- A folding drone propeller has two blades that pivot on a hub. This part covers them and holds the upper ends of their pins.
- It serves propellers of both hands.
- Datum: propeller axis and the top of the hub's post, z 0.
- Pins: upright, 11 either side of the axis, 3.5 across, with heads 4.6 across and 0.7 high. The heads' undersides lie at z 1.4.
- On the axis, a countersunk 2 mm screw with a 4.5 head goes down into the post.
- Under the part, a wave washer 7 across presses up round each pin with 6 N.
- At 6,000 rpm each blade pulls outward with 150 N, midway between hub and this part.
- Outdoors; knocks from grass and bags. 80,000 a year.

The pull acts midway between hub and plate, so the plate takes half: 75 N outward at each pin. The two pulls balance through the plate, which makes it a short tie bar. Its centre screw only holds it down.

Glass-filled nylon, moulded 2 mm thick, is ample. The weakest section is at a pin hole, where 12 mm of width less the hole and the head's recess leaves about 16 mm². That gives under 5 MPa.

In plan it is three discs of 12 mm joined by a bar, with 9 mm fillets at the waists. The discs cover the washers, and the top edge has a 0.5 mm chamfer.

Pin holes are 3.6 mm, with recesses 0.6 deep that sink the heads to within 0.1 mm of the top. The screw's countersink does the same in the middle.

The plate is symmetrical about both axes, so one mould serves both hands and it can't go on the wrong way round.

CAD program (OpenSCAD, mm):

```openscad
// Hub plate. Its underside lies at z 11.5 here: the top of the hub's post, which is z 0 in the brief.

$fn = 96;

HUB_Z = [4.4, 6.4, 11.5, 13.5];
BLADE_PIVOT = 11;
HUB_END = 6;
BLADE_PIN = 3.5;
PIN_HEAD = [4.6, 0.6];

z2 = HUB_Z[2];
z3 = HUB_Z[3];
WAIST = HUB_END - 0.6;  // half the width between the round ends
FILLET = 9;
CHAMFER = 0.5;
eps = 0.01;

// Centre of the fillet that touches both the middle disc and the waist
fillet_y = WAIST + FILLET;
fillet_x = sqrt(pow(HUB_END + FILLET, 2) - pow(fillet_y, 2));

// A round boss or hole of diameter d from h0 to h1.
module post(u, v, d, h0, h1) {
    translate([u, v, h0]) cylinder(d = d, h = h1 - h0);
}

// A profile of [radius, height] revolved about the z axis.
module turned(profile) {
    rotate_extrude() polygon(profile);
}

module disc() {
    turned([[0, z2], [HUB_END, z2], [HUB_END, z3 - CHAMFER], [HUB_END - CHAMFER, z3], [0, z3]]);
}

// The hollow beside the waist: two fillets and the straight between them, flared for the chamfer.
module hollow() {
    ends = [fillet_x, BLADE_PIVOT - fillet_x];
    hull()
        for (x = ends)
            translate([x, fillet_y, z2 - eps])
                cylinder(r = FILLET, h = z3 - z2 + 2 * eps, $fn = 192);
    hull()
        for (x = ends)
            translate([x, fillet_y, z3 - CHAMFER])
                cylinder(r1 = FILLET, r2 = FILLET + CHAMFER + eps, h = CHAMFER + eps, $fn = 192);
}

// The waist between the middle disc and one end, bounded by the lines from disc to fillet centres.
module waist() {
    difference() {
        translate([0, 0, z2])
            linear_extrude(z3 - z2)
                polygon([
                    [0, 0],
                    [fillet_x, -fillet_y],
                    [BLADE_PIVOT - fillet_x, -fillet_y],
                    [BLADE_PIVOT, 0],
                    [BLADE_PIVOT - fillet_x, fillet_y],
                    [fillet_x, fillet_y]
                ]);
        hollow();
        mirror([0, 1, 0]) hollow();
    }
}

module plate() {
    difference() {
        union() {
            for (u = [-BLADE_PIVOT, 0, BLADE_PIVOT])
                translate([u, 0, 0]) disc();
            waist();
            mirror([1, 0, 0]) waist();
        }
        for (u = [BLADE_PIVOT, -BLADE_PIVOT]) {
            post(u, 0, BLADE_PIN + 0.1, z2 - eps, z3 + eps);
            post(u, 0, PIN_HEAD[0] + 0.2, z3 - PIN_HEAD[1], z3 + eps);
        }
        turned([[0, z2 - eps], [1.1, z2 - eps], [1.1, z3 - 1.2], [2.3 + eps, z3 + eps], [0, z3 + eps]]);
    }
}

plate();
```
